This panel closes the chassis's back, holds the sockets and lets warm air out. Seen from the front, x runs right from the centreline; z runs up from the bench. The chassis walls stand 317 mm apart inside, the floor lies at z 8; they have 3.1 mm holes at z 25, 100 and 165, 8 mm ahead of the rear face. The lid ends in 20 × 1 tongues at x ±110, z 194.5. D-subs at z 149.3: x 121.5 (15 pins), 82.5, 39 (9 pins). RJ45 at x 12.7 and −7.5, DC sockets at −56 and −69, DIP switch at −128.5, all near z 149. Mains inlet (−136, 34.5), supply screws (21, 42), (−119, 42). Card slot's cover x −71.5 to 79, z 162 to 190, M3 screws at (−67, 179.5), (74.5, 179.5). M3 lever pivot (−150, 78). A 60 mm fan blows out at (100, 38). 2,000 a year.

Nearly everything here is an opening in a flat sheet, so I take 1 mm galvanised steel, punched on a turret and folded. At 2,000 a year standard punches do the job without a press tool.

Two side flanges, 16 mm deep, fit between the chassis walls and take the rivets. They stop at z 14 and 186, while the flat panel runs from the floor to z 197, past the lid, whose tongues enter two slots.

One millimetre of sheet holds only two turns of M3. The card slot's screws and the lever's pivot therefore get drawn collars, which rise 1.1 mm inward and give about four turns. The turret draws them in the same clamping.

The fan's air leaves through slots of 15 × 3.2 mm at 6.2 mm pitch. They are too narrow for a finger and leave webs of 2.5 mm or more. The ten slots above them and the four upright ones beside the sockets stand closer, with webs down to 1.3 mm, which is still more than the sheet's thickness. The socket openings follow the sockets with a little play, since the board places them.

The model, in CadQuery:

```python
"""Rear panel. y runs to the rear, and the panel's rear face lies at y = 206."""

import cadquery as cq

SHEET, BEND_R, COLLAR_H = 1, 1, 1.1
FLOOR, CHASSIS_HALF, CHASSIS_Y, LID = 8, 159.5, (-200, 206), 194
RIVETS = [(198, 25), (198, 100), (198, 165)]
BOARD_TOP = 143
PORT_Z = 149.3
DSUBS = [(121.5, 15), (82.5, 9), (39, 9)]  # thermostat, remote, RS-232: place and pins
DSUB_SHELL, DSUB_PITCH = {9: 17, 15: 25.3}, {9: 25, 15: 33.3}  # IEC 60807-3 shells E and A
CAN_X, DC_X, CONFIG_X = (12.7, -7.5), (-56, -69), -128.5
INLET_AT, SUPPLY_SCREWS = (-136, 34.5), [(21, 42), (-119, 42)]
CARD_X, CARD_Z, CARD_SCREWS = (-71.5, 79), (162, 190), [(-67, 179.5), (74.5, 179.5)]
SAFETY_SCREW = (-150, 78)
TONGUES_X = (-110, 110)

INNER_HALF, PANEL_Y = CHASSIS_HALF - SHEET, CHASSIS_Y[1] - SHEET
REAR = cq.Workplane("XZ", origin=(0, CHASSIS_Y[1], 0))


def dsub_opening(x, pins, grow=0):
    w = DSUB_SHELL[pins] / 2
    return (
        REAR.polyline([(x - w + 1.4, PORT_Z - 4.2), (x + w - 1.4, PORT_Z - 4.2), (x + w, PORT_Z + 4.2), (x - w, PORT_Z + 4.2)])
        .close()
        .offset2D(grow, "intersection")
        .extrude(SHEET)
        .edges("|Y")
        .fillet(2.4 + grow)
    )


JACK_SCREWS = [(x + s * DSUB_PITCH[pins] / 2, PORT_Z) for x, pins in DSUBS for s in (-1, 1)]
REAR_VENTS = [(145.5 - 17.5 * i, 14.5 + 6.2 * k) for i in range(8) for k in range(9) if not (i == 7 and k in (4, 5))]
REAR_VENTS += [(x, z) for x in (39.5, 23, 6.5) for z in (120, 115, 79.5, 75) if x != 23 or z in (120, 75)]

# bent sheet with a flange at each side
panel = (
    cq.Workplane("XY", origin=(0, (190 + CHASSIS_Y[1]) / 2, (14 + 186) / 2))
    .box(2 * INNER_HALF, CHASSIS_Y[1] - 190, 186 - 14)
    .edges("|Z and >Y")
    .fillet(BEND_R + SHEET)
    .faces("<Y or <Z or >Z")
    .shell(-SHEET)
)
panel = panel.copyWorkplane(REAR).moveTo(0, (FLOOR + 197) / 2).rect(2 * 155.5, 197 - FLOOR).extrude(SHEET)
panel = panel.copyWorkplane(cq.Workplane("YZ")).pushPoints(RIVETS).circle(3.1 / 2).cutThruAll()

# vents and slots
panel = (
    panel.copyWorkplane(REAR)
    .pushPoints(REAR_VENTS).slot2D(15, 3.2).cutThruAll()
    .pushPoints([(x, 151) for x in (63, 58, -20, -25)]).slot2D(15, 3.2, 90).cutThruAll()
    .pushPoints([(-120.8, 22.5)]).slot2D(13, 2.4, 90).cutThruAll()
)

# openings for the connectors, the card and the lid's tongues
for x, pins in DSUBS:
    panel = panel.cut(dsub_opening(x, pins, 0.6))
panel = (
    panel.copyWorkplane(REAR)
    .pushPoints([(x, BOARD_TOP + 6.8) for x in CAN_X]).rect(17, 15).cutThruAll()
    .pushPoints([(x, BOARD_TOP + 5.5) for x in DC_X]).rect(10, 12).cutThruAll()
    .pushPoints([(CONFIG_X, 150)]).rect(24, 7).cutThruAll()
    .pushPoints([INLET_AT]).rect(23, 32).cutThruAll()
    .pushPoints([(142, 166), (-144.5, 163)]).rect(13, 6).cutThruAll()
    .pushPoints([(148, 72)]).rect(7, 7).cutThruAll()
    .pushPoints([(-123, 142)]).rect(7, 3).cutThruAll()
    .pushPoints([(sum(CARD_X) / 2, sum(CARD_Z) / 2)])
    .rect(CARD_X[1] - CARD_X[0] - 32, CARD_Z[1] - CARD_Z[0] - 6).cutThruAll()
    .pushPoints([(x, LID + SHEET / 2) for x in TONGUES_X]).rect(21, 1.6).cutThruAll()
)

# round holes
panel = (
    panel.copyWorkplane(REAR)
    .pushPoints(JACK_SCREWS + SUPPLY_SCREWS).circle(3.4 / 2).cutThruAll()
    .pushPoints([(-44, PORT_Z)]).circle(4.5 / 2).cutThruAll()
)

# drawn and tapped M3 collars on the inner face
collars = CARD_SCREWS + [SAFETY_SCREW]
panel = (
    panel.copyWorkplane(cq.Workplane("XZ", origin=(0, PANEL_Y, 0)))
    .pushPoints(collars).circle((3 + SHEET) / 2).extrude(COLLAR_H)
    .pushPoints(collars).circle(3 / 2).cutThruAll()
)

result = panel
```
